- An upright duct leads coolant mist from a grinding machine to an extractor. It also carries the extractor, and lets drops fall back into the coolant tank.
- Heights count from the upper face of the lower flange, on the tank.
- The upper flange's underside is at 1,536 mm. Both flanges have a 140 mm bore, and four M8 hexagon heads on a 190 mm circle stand beside the duct.
- A 20 mm drain hole lies under the duct, on its axis.
- A branch tube, 130 mm outside and 126 mm inside, comes in from one side. It rises toward the duct at 20° to the level; the two axes meet at 1,094 mm.
- The extractor weighs 32 kg. Its centre is about 250 mm off the axis, on the branch's side. It draws up to 800 m³/h.
- The air is wet and oily.
- Quantity: 25 a year.

Duct and post can be one piece of tube. I take mild steel tube of 168 x 3 mm, sawn to 1,536 mm, with a port bored in one side. Flanges and branch are welded on, and the whole is painted.

**Bore.** At 800 m³/h, or 0.222 m³/s, air moves at 17.8 m/s in the branch and at 10.8 m/s in the 162 mm bore. The slower air drops more of its coolant, which runs down to the drain. A much larger tube would foul the flange screws: their heads' corners are 3.5 mm from this one.

**Port.** It is bored at the branch's 20°, with its axis meeting the tube's at 1,094 mm. At 120 mm it is smaller than the branch, so the branch's end has metal to stand on all round while it is welded.

**Strength.** The port is the weakest section. The extractor's 314 N, about 0.28 m from that section's centre, bends it with 88 N m. With a section modulus of about 28,000 mm³ left, the stress is about 3 MPa.

CAD program (OpenSCAD, mm):

```openscad
// Standpipe, upright along z, drawn at its place in the machine:
// the brief's height 0 is z = 466, and the axis stands at x = 1140, y = 1060.

$fn = 192;

TANK_H = 450;
TANK_DECK = 8;
STANDPIPE_AT = [1140, 1060];
MIST_D = 130;
MIST_PORT = [330, 1265];  // x, z
MIST_TILT = 20;
EXTRACTOR_Z = 2180;
TANK_TOP = TANK_H + TANK_DECK;
STANDPIPE_D = 168;
STANDPIPE_WALL = 3;
BRANCH_END = (STANDPIPE_AT[0] - MIST_PORT[0]) / cos(MIST_TILT);
eps = 0.01;

module ring(span, inner, outer) {
    translate([0, 0, span[0]])
        difference() {
            cylinder(h = span[1] - span[0], d = outer);
            translate([0, 0, -eps])
                cylinder(h = span[1] - span[0] + 2 * eps, d = inner);
        }
}

difference() {
    translate(STANDPIPE_AT)
        ring([TANK_TOP + 8, EXTRACTOR_Z - 178], STANDPIPE_D - 2 * STANDPIPE_WALL, STANDPIPE_D);

    // Port for the mist branch; the cut ends on the standpipe's axis, so the far wall stays whole
    translate([MIST_PORT[0], STANDPIPE_AT[1], MIST_PORT[1]])
        rotate([0, 90 - MIST_TILT, 0])
            cylinder(h = BRANCH_END, r = MIST_D / 2 - 5);
}
```
